- It squeezes a rubber wiping edge, 10 mm thick and 1,280 mm long, against the face of a dozer blade.
- Four M12 bolts, in one row, pass through bar, rubber and face. From the middle of the blade they stand at 202.5 and 607.5 mm to each side.
- The rubber has upright slots at the bolts. As it is let down they reach up to 26.75 mm above or below the bolts' line, and the bar must hide them in every position.
- It must press evenly between bolts 405 mm apart, and not stick out past the blade's ends.
- Gravel and snow slide over it; stones and kerbs hit it.
- 200 a year, for a shop that saws and drills stock steel.

Stock flat bar does this with a saw cut and four holes. I choose 60 × 10 mm in S355, painted.

The 60 mm height comes from the slots. The bar reaches 30 mm each side of the bolts' line, so it covers their 26.75 mm with about 3 mm to spare. Both the new and the let-down edge stay gripped above and below the slots, though the let-down rubber's top lies 3 mm below the bar's.

The thickness comes from the long gap between bolts. A thin strip would bow out there and let the rubber creep. Stiffness goes with the cube of thickness, so 10 mm bends an eighth as much as 5 mm would.

The bar is 1,270 mm long, 5 mm short of the rubber at each end, so no steel corner stands out at the side. The holes are 13.5 mm, which gives the M12 bolts room for small errors between bar, rubber and face. They are drilled in a jig on the bar's centre line, so it fits either way up.

The model, in OpenSCAD:

```openscad
// Clamp bar. Its origin is midway through its thickness, level with the foot of the blade's face, 73 mm below the bolts' line.

$fn = 96;

BAR_W = 60;
BAR_T = 10;
BAR_L = 1270;
BOLT_H = 73;
BOLT_PITCH = 405;
BOLT_HOLE = 13.5;
BOLT_Y = [for (i = [0:3]) (i - 1.5) * BOLT_PITCH];

eps = 0.01;

translate([0, 0, BOLT_H])
    difference() {
        cube([BAR_T, BAR_L, BAR_W], center = true);
        for (y = BOLT_Y)
            translate([0, y, 0])
                rotate([0, 90, 0])
                    cylinder(d = BOLT_HOLE, h = BAR_T + 2 * eps, center = true);
    }
```
